This is the lower half of a toy robot's square head. Datum is the centre of the face (mm, x across, v up, d back). Its front meets a trim ring at d 9.45, a rounded square 108 wide and 48.3 down; the upper half joins at v 0. 2 mm screws come from the front at (±43.5, -22), bearing at d 13.5, from behind at (±18, 5.5), bearing at d 72, and from above through a bracket's feet at x ±37, d 20 and 47.5, underside v -36.5. Round ears, 44 across with 41.4 skirts and a key 3 wide at front and back, are trapped between the halves at d 38, v 0, seated at x ±52.2. A neck 40 wide enters from below, with a back of radius 24 about the nod axis at d 29.5, v -37.5. The gap there must stay under 5 while the head nods. The head may be 80 deep. The bracket's drive reaches 33.2 to one side and down to v -43.5, and the shell slides on past it from behind. Lifting pulls 20 N through the bracket, and it may fall 0.75 m. The robot weighs 650 g, some 430 of it below the head. 30,000 a year.

The head lands first in a fall, so I take PC-ABS for its toughness, moulded with a 2.3 wall. The back closes at d 76 in rounded corners that also give draft.

The neck's opening is 42 wide, 1 clear of the neck on each side, and ends at d 54. That edge lies about 26 from the nod axis, so the gap to the 24 radius stays near 2 at any nod. Toward the face the opening runs out through the front edge.

Four posts, 4.2 at the tip, rise from the floor to the bracket. Lifting acts at the nod axis, so each front post takes about 6.5 N and each rear one 3.5, which is little. A fall on the crown tries them harder: the 430 g below the head then pull the bracket off its posts. If the head gives 5, that peaks at 2 × 0.43 × 9.81 × 0.75 / 0.005 = 1270 N, 415 on each front screw, and 35 MPa in the post round its hole, where PC-ABS yields at about 50. The screws, 8 long through feet 2.5 thick, hold by some 3.9 of full thread: 415 / (π × 2 × 3.9) = 17 MPa in shear, where PC-ABS gives at about 29. On these sums plain cored holes with thread-forming screws do, but the 5 is my guess and a formed thread holds less than a whole cylinder, so the first mouldings must be dropped on the crown from 0.75 m.

Each ear seats on a half-round collar 1.4 thick, with a keyway for its position; the other half belongs to the upper shell. Behind the ears a lip 1 high stands inside the seam and keeps the halves in line. Ribs at front and back take the remaining screws, and a flange stiffens the front edge, except over the middle 68, where it is cut away to pass the bracket.

CAD program (CadQuery, mm):

```python
"""Lower head shell."""

import math
import cadquery as cq

DRAFT = 0.6
PILOT = 1.6
BOSS = 4.2
GATE_ROOM = 0.5  # for a gate's vestige, where another piece lies against that face
SEAT_FOOT = (1, 3.5)
SEAT_SCREWS = [(x, y) for x in (-37, 37) for y in (-9.5, 18)]
HORN_X = (24.2, 25.6, 31.4, 33.2)
FACE_AHEAD, FACE_UP = 29.5, 37.5  # the face's centre from the nod axis
HEAD_A, HEAD_B, HEAD_N = 54, 48.3, (3.65, 4.1)  # half width, half height, fullness above and below
HEAD_BULGE, HEAD_WIDEST, HEAD_DEPTH, BACK_N, HEAD_WALL = 1.1, 30, 76, 5.8, 2.3
SHELL_FRONT = 9.5
SHELL_LIP = (4.5, 11.3)
EAR_DEPTH = 38
EAR_D = 44
COLLAR_X = (50.8, 52.2)
COLLAR_D = 41.4
EAR_KEY = 3
FACE_SCREWS = [(x, v) for v in (-22, 22) for x in (-43.5, 43.5)]
FACE_LUG = (13.5, 20)
BACK_SCREWS = [(-18, 5.5), (18, 5.5)]
LUG_DEPTH = (66.5, 72)
NECK_GAP = 21
NECK_GAP_BACK = 54
SIDE, UP = "YZ", "ZX"
FAR = 200


def lean(height, draft=DRAFT):
    return abs(height) * math.tan(math.radians(draft))


def bosses(spots, root, tip, d, on="XY"):
    """Round posts or cores, d across at the tip and wider toward the root."""
    cone = cq.Solid.makeCone(
        d / 2 + lean(tip - root), d / 2, abs(tip - root), cq.Vector(0, 0, 0), cq.Vector(0, 0, tip - root)
    )
    return cq.Workplane(on).workplane(offset=root).pushPoints(spots).eachpoint(lambda loc: cone.moved(loc), True)


def pilots(spots, mouth, floor, d=PILOT, on="XY"):
    """Cored holes for thread-forming screws, d across at the mouth."""
    return bosses(spots, mouth, floor, d - 2 * lean(floor - mouth), on)


def pad(xs, ys, root, tip, on="XY", draft=DRAFT):
    """A rib, block or pocket, at size at the tip and wider toward the root."""
    width, height = abs(xs[1] - xs[0]), abs(ys[1] - ys[0])
    grow = 2 * lean(tip - root, draft)
    return (
        cq.Workplane(on)
        .workplane(offset=root)
        .center(sum(xs) / 2, sum(ys) / 2)
        .rect(width + grow, height + grow)
        .workplane(offset=tip - root)
        .rect(width, height)
        .loft(ruled=True)
    )


def box(xs, ys, zs, on="XY"):
    return (
        cq.Workplane(on)
        .workplane(offset=zs[0])
        .center(sum(xs) / 2, sum(ys) / 2)
        .rect(abs(xs[1] - xs[0]), abs(ys[1] - ys[0]))
        .extrude(zs[1] - zs[0])
    )


def about(middle, width):
    return middle - width / 2, middle + width / 2


def smooth(fine, count, ways):
    """A spline through evenly spaced points of a finely stepped line."""
    run = [0]
    for a, b in zip(fine, fine[1:]):
        run.append(run[-1] + (b - a).Length)
    points = [fine[0]]
    for k in range(1, count):
        s = run[-1] * k / count
        i = max(j for j, r in enumerate(run) if r <= s)
        points.append(fine[i] + (fine[i + 1] - fine[i]) * ((s - run[i]) / (run[i + 1] - run[i])))
    points.append(fine[-1])
    tangents = [cq.Vector(*w).normalized() * (run[-1] / count) for w in ways]
    return cq.Edge.makeSpline(points, tangents=tangents, parameters=list(range(count + 1)), scale=False)


def full(a, b, n, degrees):
    """The point of a superellipse in that direction."""
    c, s = math.cos(math.radians(degrees)), math.sin(math.radians(degrees))
    r = (abs(c / a) ** n + abs(s / b) ** n) ** (-1 / n)
    return r * c, r * s


def face_outline(a, b, depth, n=HEAD_N, draft=0):
    """The head's rounded square. With draft, both halves lean in from the seam."""
    edges, slope = [], lean(1, draft)
    for way, power in zip((1, -1), n):
        fine = [
            cq.Vector(u - math.copysign(slope * v * (1 - v / b) ** 2, u), way * v, depth)
            for u, v in (full(a, b, power, k / 2) for k in range(361))
        ]
        edges.append(smooth(fine, 16, ((-slope, way, 0), (-slope, -way, 0))))
    return cq.Wire.assembleEdges(edges)


def skull(wall=0):
    """The head behind the trim band, or the room that lies a wall inside it."""
    a, b, long = HEAD_A + HEAD_BULGE - wall, HEAD_B - wall, HEAD_DEPTH - HEAD_WIDEST - wall
    front = SHELL_FRONT - wall / 2
    rows = [
        (d, a - HEAD_BULGE * ((HEAD_WIDEST - d) / (HEAD_WIDEST - SHELL_FRONT)) ** 2, b, 0, 1.2)
        for d in (front, (front + HEAD_WIDEST) / 2)
    ]
    for degrees in (0, 11, 21, 29.5, 36.5, 42.5, 48, 54, 61, 69, 77.5, 86.5):
        u, w = full(1, 1, BACK_N, degrees)
        back = (1 - u) ** 0.7  # the back grows rounder and takes more draft
        rows.append((HEAD_WIDEST + long * w - 4 * w ** 4 * u * u, a * u, b * u * (1 - 0.08 * w * w), back, 1.2 + 12 * back))
    outlines = [face_outline(p, q, d, [n + (2 - n) * back for n in HEAD_N], draft) for d, p, q, back, draft in rows]
    return cq.Workplane(obj=cq.Solid.makeLoft(outlines))


def ear_rod(start, end, d):
    return cq.Workplane(SIDE, origin=(start, 0, EAR_DEPTH)).circle(d / 2).extrude(end - start)


def head_room():
    """The hollow of the lower shell: less the front flange and the ears' collars."""
    flange = (
        cq.Workplane(SIDE, origin=(-FAR, 0, 0))
        .polyline([(5, 0), (5, SHELL_LIP[1] - 0.5), (-55, SHELL_LIP[1] + 0.1), (-55, 0)])
        .close()
        .extrude(2 * FAR)
    )
    room = skull(HEAD_WALL).cut(flange)
    for s in (-1, 1):
        room = room.cut(pad(about(EAR_DEPTH, EAR_D + 3), (s * COLLAR_X[0], s * 70), -50, 0, UP, draft=0.52))
    mouth = face_outline(HEAD_A - SHELL_LIP[0], HEAD_B - SHELL_LIP[0], 0, draft=1.2)
    return room.union(cq.Workplane(obj=cq.Solid.extrudeLinear(mouth, [], cq.Vector(0, 0, SHELL_LIP[1] + 0.5))))


SEAT_POSTS, SEAT_POST_TOP = [(FACE_AHEAD + y, -x) for x, y in SEAT_SCREWS], SEAT_FOOT[0] - FACE_UP
FACE_SPOTS = [(x, v) for x, v in FACE_SCREWS if v < 0]

shell = skull().intersect(box((-FAR, FAR), (-FAR, 0), (-FAR, FAR)))
# the lip that stands inside the upper shell
seam_lip = box((-FAR, FAR), (-1, 1), (EAR_DEPTH + EAR_D / 2 + 3, FAR))
shell = shell.union(skull(1.1).intersect(seam_lip))
shell = shell.cut(head_room())

# posts for the bracket and lugs for the rear screws
inside = skull(1)
shell = shell.union(inside.intersect(bosses(SEAT_POSTS, -50, SEAT_POST_TOP, BOSS, UP)))
for x, v in BACK_SCREWS:
    lug = pad((LUG_DEPTH[0], 80), about(x, BOSS + 0.1), -45, 0, UP)
    shell = shell.union(inside.intersect(lug))
for x, v in BACK_SCREWS:
    shell = shell.union(pad((LUG_DEPTH[0] + 0.1, LUG_DEPTH[1] - 0.1), about(x, BOSS - 0.1), 0, v + 2.6, UP))

# the ribs that the face is screwed to
for x, v in FACE_SPOTS:
    rib = pad(FACE_LUG, about(x, BOSS), -45, v + 2.5, UP)
    shell = shell.union(inside.intersect(rib))

shell = shell.cut(pilots(FACE_SPOTS, FACE_LUG[0] - 0.5, FACE_LUG[1] - 1.2))
shell = shell.cut(pilots(SEAT_POSTS, SEAT_POST_TOP, SEAT_POST_TOP - 6.3, on=UP))
shell = shell.cut(pilots(BACK_SCREWS, LUG_DEPTH[1] + 0.5, LUG_DEPTH[0] - 0.5))

# ear holes, each with its keyway
for side in (1, -1):
    keyway = box(
        about(0, EAR_KEY + 0.2),
        (EAR_DEPTH - EAR_D / 2 - 0.05, EAR_DEPTH + EAR_D / 2 - 0.15 + GATE_ROOM),
        (side * 45, side * COLLAR_X[1]),
        SIDE,
    )
    shell = (
        shell.cut(ear_rod(side * COLLAR_X[1], side * 70, EAR_D + 0.3))
        .cut(ear_rod(side * 45, side * COLLAR_X[1], COLLAR_D + 0.3))
        .cut(keyway)
    )

neck_opening = box((0, NECK_GAP_BACK), about(0, 2 * NECK_GAP), (-55, -38), UP).edges("|Y").fillet(4)
shell = shell.cut(neck_opening)

# the front flange is cut away to pass the bracket
bracket_gap = box(about(0, 2 * HORN_X[3] + 2), (-50, -30), (0, SHELL_LIP[1] + 1))
shell = shell.cut(skull(HEAD_WALL - 0.15).intersect(bracket_gap))

result = shell
```
